- Holds the back rail of a deck where full pallets wait, so that a forklift cannot push one off the far side.
- Datum: the floor, at the outer face of the deck's rear side plate.
- Side plate: vertical, from 130 to 395 mm high.
- Back rail: 270 mm high, from 480 to 750 mm, its rear edges in line with the side plate's outer face.
- Three posts share the rail's 2,950 mm.
- Load: a 1,500 kg pallet pushed against the rail. With a friction of 0.3 that is 4.4 kN, at mid-height of the rail, and one post may take it all.
- Knocks and scraped paint are normal here. Six a year.

Side plate and rail end in the same vertical plane, so a straight post behind both can be welded to each without brackets. It is a 50 x 50 x 3 mm S235 tube, sawn to 620 mm. It runs from the side plate's lower edge to the rail's upper edge, so it can be welded to the full height of the side plate and to both rear edges of the rail.

The push acts 615 mm above the floor and the side plate's support ends at 395 mm, which leaves a lever of 220 mm. That gives 4,400 x 220 = 968,000 N mm on a section modulus of about 7,800 mm³: 124 MPa, about half the yield of S235, with one post carrying everything.

It has no holes; nothing is screwed to it.

CAD program (CadQuery, mm):

```python
"""Back post. The origin is on the tube's axis at its lower end: 130 above the floor and 25 behind the side plate's outer face."""

import cadquery as cq

BACK_RAIL = (480, 750)
SPARE_SIDE = (130, 395)
FENCE_TUBE = (50, 50, 3)


def box_section(length, w, h, wall):
    """A length of box section, standing on the XY plane."""
    outer = cq.Workplane("XY").rect(w, h).extrude(length).edges("|Z").fillet(2 * wall)
    bore = (
        cq.Workplane("XY")
        .rect(w - 2 * wall, h - 2 * wall)
        .extrude(length)
        .edges("|Z")
        .fillet(wall)
    )
    return outer.cut(bore)


length = BACK_RAIL[1] - SPARE_SIDE[0]

result = box_section(length, *FENCE_TUBE)
```
